The nose of a robotic lawn mower rests on two swivelling casters. Design the fork that joins a caster's wheel to its upright stem. Sizes are in mm; the datum is the point on the lawn under the stem's axis.

- Stem: steel, 8 across, reaching down to z = 73.5. Its collar, 10.4 across, must land on the fork at z = 86. Parts that stand still begin at z = 88 over the stem; from 39 off its axis, the mower's tub reaches down to z = 78.
- Wheel: 70 across, 26 wide, with a hub 29.2 wide. Its axle is 22 behind the stem, at z = 35.
- Axle pin: 6 across, with 37.7 between its head and its clip.
- Everything that swivels stays within 65 of the stem's axis.
- Worst load: the whole mower on one caster, 104 N upward at the wheel.
- Wet grass, mud and sun; no upkeep.
- Quantity: 40,000 a year.

The load sits 22 mm behind the stem, so the fork is a small cantilever that must also hold a pressed stem. Glass-filled nylon, injection moulded, is stiff enough and does not rust.

The stem's bore is 7.92 for a press fit and 13 mm long, inside a boss 15 across whose top is the collar's seat at z = 86. The crown is 4 mm thick and 38 wide. At the edge of the boss the bending is 104 x 14.5 = 1,500 N·mm, which the plate alone would take at about 15 MPa. The legs and a 2.2 mm rib behind the boss add to it.

The legs stand 30 apart at the pin, which leaves the hub 0.4 mm a side. They measure 37.4 over their outer faces, so the pin's head and clip do not pinch them. The crown clears the wheel by 3 mm. The legs thicken upward by their draft, and pins from both sides of the mould form the eyes.

The part in CadQuery (millimetres):

```python
"""Caster fork."""

import math
import cadquery as cq

DRAFT = 1  # degrees, on the boss and the crown's edge; legs and rib have 0.5, the bores none


def lean(height, draft=DRAFT):
    return height * math.tan(math.radians(draft))


CASTER_R = 35
TRAIL = 22
FORK_IN, FORK_OUT, CROWN_Z, CROWN_THICK, FORK_TOP = 15, 18.7, 73, 4, 86
PIN_D = 6
STEM_D = 8

drop, eye = CROWN_Z - CASTER_R, 8
side = [(-11, CROWN_Z + 1), (TRAIL - eye + 1, CASTER_R - eye), (TRAIL + eye, CASTER_R - eye), (TRAIL + eye + 1, CROWN_Z + 1)]

# Legs: the side outline, narrowed to the drafted front outline
low, high = CASTER_R - 10, CROWN_Z + 1
out_low, out_high = FORK_OUT - lean(10, 0.5), FORK_OUT + lean(drop + 1, 0.5)
in_low, in_high = FORK_IN + lean(10, 0.5), FORK_IN - lean(drop, 0.5)
front = (
    cq.Workplane("XZ")
    .polyline([
        (out_low, low), (out_high, high), (-out_high, high), (-out_low, low),
        (-in_low, low), (-in_high, CROWN_Z), (in_high, CROWN_Z), (in_low, low),
    ])
    .close()
    .extrude(40, both=True)
)
legs = (
    cq.Workplane("YZ")
    .polyline(side)
    .close()
    .extrude(30, both=True)
    .faces("<Z").edges("|X").fillet(eye - 1)
    .intersect(front)
)

# Crown, drawn at its underside
wide = FORK_OUT + lean(drop, 0.5) + 0.2
y0, y1 = -12, TRAIL + eye + 2
grow = lean(CROWN_THICK)
crown = (
    cq.Workplane("XY", origin=(0, (y0 + y1) / 2, CROWN_Z))
    .placeSketch(
        cq.Sketch()
        .rect(2 * (wide + grow), y1 - y0 + 2 * grow)
        .vertices()
        .fillet(1 + grow)
    )
    .extrude(CROWN_THICK, taper=DRAFT)
)

# Stem boss
boss_z = CROWN_Z + 1
boss_r = 15 / 2
boss = (
    cq.Workplane("XZ")
    .polyline([(0, boss_z), (boss_r + lean(FORK_TOP - boss_z), boss_z), (boss_r, FORK_TOP), (0, FORK_TOP)])
    .close()
    .revolve(360, (0, 0), (0, 1))
)

# Rib behind the boss, with a sloping top
rib_y0, rib_y1 = 5, TRAIL + 4
rib_z = CROWN_Z + 2
rib_h = FORK_TOP - 1 - rib_z
slope = (
    cq.Workplane("YZ")
    .polyline([(TRAIL + 6, CROWN_Z + CROWN_THICK), (TRAIL + 6, FORK_TOP), (6, FORK_TOP)])
    .close()
    .extrude(3, both=True)
)
rib = (
    cq.Workplane("XY", origin=(0, (rib_y0 + rib_y1) / 2, rib_z))
    .rect(2.2 + 2 * lean(rib_h, 0.5), rib_y1 - rib_y0 + 2 * lean(rib_h, 0.5))
    .extrude(rib_h, taper=0.5)
    .cut(slope)
)

# Bores for the stem and the wheel's pin
stem = cq.Workplane("XY", origin=(0, 0, CROWN_Z - 1)).circle((STEM_D - 0.08) / 2).extrude(FORK_TOP - CROWN_Z + 2)
pin = cq.Workplane("YZ").center(TRAIL, CASTER_R).circle((PIN_D + 0.1) / 2).extrude(30, both=True)

result = legs.union(crown).union(boss).union(rib).cut(stem).cut(pin)
```
